Right half of the gear housing that turns a toy car's two necks. Datum: body's mid-plane x = 0, y rearward, z up; right is -x. Greased; 200,000 a year.

- Left half: joint x = 0. Screws, 2.3 mm, at (y, z) (±57.5, -8), (±64.2, 10.9), (±37.1, 17.5), (-30.5, 4.8), (13.5, 3.3); 3.9 mm spigots round the first pair.
- Neck spindles: axes through (±65, 0), rising 19.5° inward. Journals: 12 mm across at 1.2-8.4 along, 154 N; 8 mm at 28-31.2, 96 N. Between them, parts to 16.6.
- Spindle lugs, 3 wide, radius 10.5, at ±1.2 along: swing over +x, stopping upright and hanging; 1.7 N m.
- Shaft, z -2.7: 6 mm hubs at y ±(34.1-37.4), gears to 15.9.
- Pin, 2 mm: z 7.75, y -28.1 to -12.1; gear 15.2.
- Worm, 6 mm: (-7.5, 5.8), to x -4.9.
- Switch 12.8 x 5.8 x 6.5: (26.3, -4.6), outward from x -4.5.
- Left half's switch, the same size: (32.1, -4.6), outward from x 4.5. A finger on each half backs the other's switch.
- Cam on the shaft, between the switches: 8.5 across, y 23.9-33.9.
- Belly posts, top z 0, (x, y): (-12.6, ±50.5), (-7, 6.8).

All the axes but the worm's lie in the joint plane. Each journal is therefore an open half-round: the shafts are laid in, and the ABS half leaves its mould without slides.

The 1.4 mm walls follow the gears closely. Spindle journals are bored 12.2 and 8.15 mm, the shaft's 6.15 mm. The gear pin lies in a 1.96 mm saddle that grips it.

Two stops per neck stand beside the lug's upright and hanging positions. They take the 1.7 N m, and a buttress round the screw head ties each to the outer journal's wall.

Screw heads bear on pads 2.4 mm thick. The ears for the belly posts have slots open to the side: their screws stand across the mould's pull, and closed holes would need slides. The switch pocket is 0.06 mm tight, which holds the switch during assembly, and a slot lets its pins out.

The model, in CadQuery:

```python
"""Right twist case, drawn lying on its joint: x is the car's y, y is up, and z is the car's x."""

import math
import cadquery as cq

DOME_Y = 65                         # each twist axis, a neck spindle's, starts at this y, at the car's z = 0
TILT = 19.5                         # slope of the twist axis
DRAFT = 0.7
LEAST_DRAFT = 0.6
CLEAR_D = 2.6
BOSS_D = 4.6
WELL_D = 4.9
PIN_SADDLE = 1.96
PLAY, FIT = 0.2, 0.15               # running clearance; the closer one for what carries a gear
MESH_IN = 0.05                      # spur gears stand this much closer than their pitch circles, as their bearings' play parts them under load
MOTOR_D = 20.1
MOTOR_FLAT = 15.1
MICRO_SIZE = (12.8, 5.8, 6.5)
PLUNGER = (1.4, 2.9, 1.2)
MICRO_PITCH = 5.08
PLUNGER_OFF = 1.9                                                   # from the switch's middle, toward its common pin
SHAFT_Z = -2.7
SHAFT_D = 3
FLAT_Y = (-17.2, 23.9)                                              # shoulders where the two flats begin
WORM_Y = -7.5
WORM_PITCH_D = 5
WORM_TEETH = 24
FIRST_PAIR = (13, 29)
BEVEL_PAIR = (9, 15)
MODULE = 0.5
BEVEL_MODULE = 1
WORM_Z = SHAFT_Z + (WORM_TEETH * MODULE + WORM_PITCH_D) / 2
LAY_Z = SHAFT_Z + sum(FIRST_PAIR) * MODULE / 2 - MESH_IN
WORM_WHEEL_Y = -6
LAY_Y = -13.7
LAY_L = 11.4
GEAR_PIN_L = 16
LAY_PIN_Y = -12.1
SHAFT_GEAR_AT = 1.4
HUB_ON_SHAFT = 6
BEVEL_W = 5.6
BEVEL_HUB_L = 3.3
CONE = math.atan2(math.sin(math.radians(TILT)), BEVEL_PAIR[1] / BEVEL_PAIR[0] + math.cos(math.radians(TILT)))
CONE_LENGTH = BEVEL_PAIR[0] * BEVEL_MODULE / 2 / math.sin(CONE)
APEX = -SHAFT_Z / math.sin(math.radians(TILT))                      # from that start outward to where shaft and twist axis cross
PINION_APEX, GEAR_APEX = CONE_LENGTH * math.cos(CONE), CONE_LENGTH * math.cos(math.radians(TILT) - CONE)
PINION_Y, GEAR_Q = DOME_Y + APEX * math.cos(math.radians(TILT)) - PINION_APEX, GEAR_APEX - APEX      # heels; q runs inward along the twist axis
CAM_R = 3.3
CAM_LIFT = 0.85
CAM_TRACKS = (26.3, 32.1)
MICRO_X, MICRO_Z = CAM_R + PLUNGER[2], SHAFT_Z - PLUNGER_OFF        # each plunger points at the cam's axis
CASE_WALL, CASE_X, GEAR_ROOM, CLUTCH_ROOM = 1.4, 9.1, 8.7, 7.6
NECK_SCREWS = [(4.4, -10), (4.4, 10), (32.2, 7.2)]                  # q, and height over the twist axis: on both sides of the outer journal, and over the inner one
MIDDLE_SCREWS = [(-30.5, 4.8), (13.5, 3.3)]                         # y, z
EARS, EAR_Z, EAR_T = [(12.6, -50.5), (7, 6.8), (12.6, 50.5)], 0, 2.8   # the middle one, with its twin on the left half, lets the belly carry the bending between the necks
PAD_D = 5.6
PAD_T = 2.4
SPIGOT = 0.8
EAR_W = 6.6
SPINDLE_D = 12
GEAR_SEAT_D = 8
KNEE_HALF = 1.2
THRUST_Q = 8.4
THRUST_D = 14.2
STOP_R = 10.5
STOP_W = 3
STOP_BACK, BUTTRESS_FOOT = 6, 5                                     # a stop's back, from the case's joint; its buttress's foot, over the twist axis
GEAR_HUB = 0.5
CLIP_D = 14
CLIP_T = 0.9
GROOVE_W = 0.95
INNER_JOURNAL = 3.2
DOG_Q, CLIP_Q = GEAR_Q - BEVEL_W, GEAR_Q + GEAR_HUB + CLIP_T - GROOVE_W      # where the clutch meets the neck's gear, and where the spring clip's groove begins
SPINDLE_END = CLIP_Q + GROOVE_W + INNER_JOURNAL


def slope(degrees):
    return math.tan(math.radians(degrees))


def together(features):
    """Several features on one stack, to be added or cut at once."""
    return cq.Workplane("XY").newObject([body for feature in features for body in feature.vals()])


def post(at, d, z0, z1, draft=DRAFT):
    """A boss or cored hole along z: d across at z0, widening toward z1."""
    start, way, length = cq.Vector(*at, z0), cq.Vector(0, 0, z1 - z0), abs(z1 - z0)
    if draft:
        solid = cq.Solid.makeCone(d / 2, d / 2 + length * slope(draft), length, start, way)
    else:
        solid = cq.Solid.makeCylinder(d / 2, length, start, way)
    return cq.Workplane(obj=solid)


def block(xs, ys, z0, z1, draft=DRAFT):
    """A rib or pocket along z: xs by ys at z0, widening toward z1."""
    grow = 2 * abs(z1 - z0) * slope(draft)
    wide, high = abs(xs[1] - xs[0]), abs(ys[1] - ys[0])
    return (
        cq.Workplane("XY", origin=(sum(xs) / 2, sum(ys) / 2, z1))
        .rect(wide + grow, high + grow)
        .workplane(offset=z0 - z1)
        .rect(wide, high)
        .loft(ruled=True)
    )


def rod(d, start, end):
    way = cq.Vector(*end) - cq.Vector(*start)
    return cq.Workplane(obj=cq.Solid.makeCylinder(d / 2, way.Length, cq.Vector(*start), way))


def around(middle, size):
    return middle - size / 2, middle + size / 2


def polar(r, degrees):
    return r * math.cos(math.radians(degrees)), r * math.sin(math.radians(degrees))


def pin_saddle(xs, y):
    """The seat that grips a pin along x in a shell's joint face, with a lead-in on both lips."""
    r = PIN_SADDLE / 2
    lips = [(y + way * across, z) for way in (1, -1) for across, z in ((r - 0.25, -0.55 * way), (r + 0.3, 0), (r - 0.25, 0.55 * way))]
    lead_in = cq.Workplane("YZ", origin=(xs[0], 0, 0)).polyline(lips).close().extrude(xs[1] - xs[0])
    return together([rod(PIN_SADDLE, (xs[0], y, 0), (xs[1], y, 0)), lead_in])


def both_necks(feature):
    """A feature drawn along the twist axis (x is q), at the front and at the rear of the case."""
    front = feature.rotate((0, 0, 0), (0, 0, 1), TILT).translate((-DOME_Y, 0, 0))
    return together([front, front.mirror("YZ")])


def neck_screws():
    """y and z of the screws at the front neck, then at the rear one."""
    return [(way * (DOME_Y - q * polar(1, TILT)[0] + high * polar(1, TILT)[1]), q * polar(1, TILT)[1] + high * polar(1, TILT)[0]) for way in (-1, 1) for q, high in NECK_SCREWS]


CASE_SCREWS, CASE_SPIGOTS = neck_screws() + MIDDLE_SCREWS, neck_screws()[::len(NECK_SCREWS)]


def neck_housing(wall):
    """The round rooms of a neck, or their outside: outer journal, clutch, gear, clip and inner journal. The steps lean, for draft."""
    radii = [(SPINDLE_D + PLAY) / 2 + 1.3 * wall, CLUTCH_ROOM + wall, GEAR_ROOM + wall, CLIP_D / 2 + 2 * PLAY + wall, (GEAR_SEAT_D + FIT) / 2 + wall]
    ends = [KNEE_HALF + PLAY if wall else 0, THRUST_Q - PLAY - wall, DOG_Q - 0.7 - wall, GEAR_Q + 0.3 + wall, CLIP_Q + GROOVE_W + 0.3 + wall, SPINDLE_END + (not wall)]
    profile = [(ends[0], 0)]
    for before, r, after, start, end in zip([radii[0] - wall, *radii], radii, [*radii[1:], radii[-1] - wall], ends, ends[1:]):
        profile += [(start + 0.06 * (r > before), r), (end - 0.06 * (r > after), r)]
    return cq.Workplane("XY").polyline([*profile, (ends[-1], 0)]).close().revolve(360, (0, 0, 0), (1, 0, 0))


def case_half(side):
    """Rooms for every gear, walls round them, and half of each journal."""
    deep, lay_front, bearing = CASE_X - CASE_WALL, LAY_Y - LAY_L - PLAY, (PINION_Y - BEVEL_HUB_L + 0.1, PINION_Y - PLAY)
    on_shaft, gear_y = lambda r: around(SHAFT_Z, 2 * r), FLAT_Y[0] - SHAFT_GEAR_AT
    track, micro = around(CAM_TRACKS[side > 0], MICRO_SIZE[1] - 0.06), around(MICRO_Z, MICRO_SIZE[0] - 0.06)       # a switch is pressed into its pocket
    cam, pinion = (micro[0] - PLAY, SHAFT_Z + CAM_R + CAM_LIFT + 0.7), (bearing[1], PINION_Y + BEVEL_W + 0.6)
    rooms = [((lay_front + 0.1, gear_y + 0.6), on_shaft(GEAR_ROOM - PLAY), GEAR_ROOM - PLAY),
             ((gear_y, WORM_WHEEL_Y + PLAY), on_shaft(deep), deep),
             ((lay_front, LAY_Y + PLAY), around(LAY_Z, 16.4), deep + PLAY),
             ((WORM_Y - 3.5, WORM_Y + MOTOR_D / 2), around(WORM_Z, MOTOR_FLAT + PLAY), deep),
             ((-bearing[0], lay_front + 1), on_shaft(3.6), 3.6),
             ((WORM_WHEEL_Y + CASE_WALL + PLAY, FLAT_Y[1] + 1), on_shaft(2), 2),
             ((FLAT_Y[1] - 0.4, bearing[0]), cam, MICRO_X),
             (track, micro, MICRO_X + MICRO_SIZE[2]),
             (pinion, on_shaft(5.9), 5.9), ((-pinion[1], -pinion[0]), on_shaft(5.9), 5.9)]
    outside = lambda xs, ys, depth: block((xs[0] - CASE_WALL, xs[1] + CASE_WALL), (ys[0] - CASE_WALL, ys[1] + CASE_WALL), side * (depth + CASE_WALL), -side)
    hollow = lambda xs, ys, depth: block(xs, ys, side * depth, -2 * side)
    case = outside(*rooms[0]).union(together([outside(*room) for room in rooms[1:]]))
    case = case.union(both_necks(neck_housing(CASE_WALL)))
    # the walls that carry the pinions' journals and the lay gear's pin
    case = case.union(together([
        block((bearing[0] - 1, bearing[1]), (SHAFT_Z - 7, SHAFT_Z + 8.5), side * 5.6, -side),
        block((-bearing[1], -bearing[0]), (SHAFT_Z - 4.7, SHAFT_Z + 8.5), side * 4.7, -side),
    ]))
    case = case.union(block((-bearing[0] - 1, lay_front - 1), (SHAFT_Z + 4, LAY_Z - 0.6), side * (PAD_T - 0.2), -side))
    case = case.union(block((LAY_PIN_Y - GEAR_PIN_L - 1.2, lay_front - 1), (LAY_Z - 2, LAY_Z + 2.5), side * (PAD_T - 0.3), -side))
    # pads for the screws across, and ears for the belly's posts
    case = case.union(together([post(at, PAD_D, side * PAD_T, -side) for at in CASE_SCREWS]))
    case = case.union(together([block(around(y, PAD_D - 1), (z - 4, z), side * (PAD_T - 0.4), -side) for y, z in MIDDLE_SCREWS[1:]]))
    for q, high in NECK_SCREWS:
        along = (q - PAD_D / 2 + 0.1, q + PAD_D / 2 - 0.1) if q < THRUST_Q else (q - 3.4, q - 1.2)
        case = case.union(both_necks(block(along, (high, high * 0.62), side * (PAD_T - 0.05), -side)))
    for x, y in EARS:
        case = case.union(block(around(y, EAR_W), (EAR_Z + 0.05, EAR_Z + EAR_T - 0.05), side * (x + BOSS_D / 2), 0, LEAST_DRAFT))
        case = case.cut(block(around(y, CLEAR_D), (EAR_Z - 1, EAR_Z + EAR_T + 1), side * (x - CLEAR_D / 2), side * 20))
    case = case.cut(cq.Workplane("XY").rect(200, 120).extrude(-side * 40))
    case = case.cut(together([hollow(*room) for room in rooms]))
    case = case.cut(both_necks(neck_housing(0)))
    # a finger backs the other half's micro switch; the pins of its own pass through a slot
    case = case.union(block(around(CAM_TRACKS[side < 0], 3), (micro[0] + 0.3, micro[0] + 1.6), -side * (MICRO_X - 0.1), side * (MICRO_X + 0.5)))
    case = case.union(block(around(CAM_TRACKS[side < 0], 2.8), (micro[0] - 0.8, micro[0] + 1), 0, side * (MICRO_X + 0.5), 0))
    case = case.cut(block(around(CAM_TRACKS[side > 0], 1.4), around(MICRO_Z, 2 * MICRO_PITCH + 1.6), side * 14, side * 8))
    # journals of the shaft, and the seat of the lay gear's pin
    case = case.cut(together([rod(HUB_ON_SHAFT + FIT, (way * (bearing[0] - 1), SHAFT_Z, 0), (way * PINION_Y, SHAFT_Z, 0)) for way in (1, -1)]))
    case = case.cut(rod(SHAFT_D + 0.6, (WORM_WHEEL_Y - 1, SHAFT_Z, 0), (0, SHAFT_Z, 0)))
    return case.cut(pin_saddle((LAY_PIN_Y - GEAR_PIN_L - 0.1, LAY_PIN_Y + 0.1), LAY_Z))


def make_right_twist_case():
    case = case_half(-1)
    # the stops that a spindle's lug meets in each stance; a buttress round the screw's head ties each to the journal's wall
    for q, high in NECK_SCREWS[:2]:
        way = math.copysign(1, high)
        stop = block((-KNEE_HALF, q - WELL_D / 2), (way * (THRUST_D / 2 + 0.2), way * STOP_R), -STOP_BACK, -STOP_W / 2 - 0.05)
        buttress = block((KNEE_HALF + 0.35, THRUST_Q - 1), (way * BUTTRESS_FOOT, high), -STOP_BACK, 0)
        room = [neck_housing(0), post((q, high), WELL_D, -PAD_T, -STOP_BACK - 1), block((q, q + WELL_D), around(high, WELL_D - 0.2), -PAD_T, -STOP_BACK - 1)]
        case = case.union(both_necks(stop.union(buttress).cut(together(room))))
    case = case.cut(together([post(at, CLEAR_D, 1, -PAD_T - 0.2, 0) for at in CASE_SCREWS]))
    return case.cut(together([post(at, 4.05, 1, -SPIGOT - 0.1, 0) for at in CASE_SPIGOTS]))


result = make_right_twist_case()
```
